- Holds the front covers of a robot's lift column at their distance from the wall behind.
- Datum: the wall's front face. An M8 stud stands 13 mm out of it at each post.
- The covers are 4.76 mm aluminium plate, with their outer face 175 mm from the wall. They are fixed with M5 x 12 screws from the front and come off for service.
- Guide carriages run up and down beside the posts, with their edge 15 mm from a post's axis.
- Each post carries up to 1.5 kg of cover.
- Clean room; the inside is not painted after assembly.
- Yearly need: 510.

With 510 a year and hardly any load, this should be cut stock with two threads. Hexagon bar needs no further work to take a spanner, so the post can be tightened on its stud. Round bar would need flats milled on it.

The length is 175 - 4.76 = 170.24 mm, which puts the cover's face in place. Bar of 15.9 mm across flats measures 18.3 mm across corners, or 9.2 mm from the axis. The guide carriages therefore pass with almost 6 mm to spare in any position of the hexagon.

One end is tapped M8, 16 mm deep, for the stud's 13 mm, so the post's end face meets the wall before the stud bottoms. The other is tapped M5, 13 mm deep, for the 7 mm of screw that passes the cover. The mild steel is zinc-plated against rust.

CAD program (CadQuery, mm):

```python
"""Cover post."""

import math
import cadquery as cq

STRIP = 4.76
PITCH = {3: 0.5, 4: 0.7, 5: 0.8, 6: 1, 8: 1.25, 10: 1.5, 12: 1.75, 16: 2, 20: 2.5}
WALL_Y = 175
POST_FLATS = 15.875


def hexagon(flats, height):
    return cq.Workplane("XY").polygon(6, flats / math.cos(math.pi / 6)).extrude(height)


def tapped(body, face, size, depth):
    """A blind thread, drilled three pitches deeper."""
    return (
        body.faces(face).workplane().hole(size, depth)
        .faces(face).workplane().hole(round(size - PITCH[size], 1), depth + 3 * PITCH[size])
    )


post = hexagon(POST_FLATS, WALL_Y - STRIP)
post = tapped(post, "<Z", 8, 16)
post = tapped(post, ">Z", 5, 13)

result = post
```
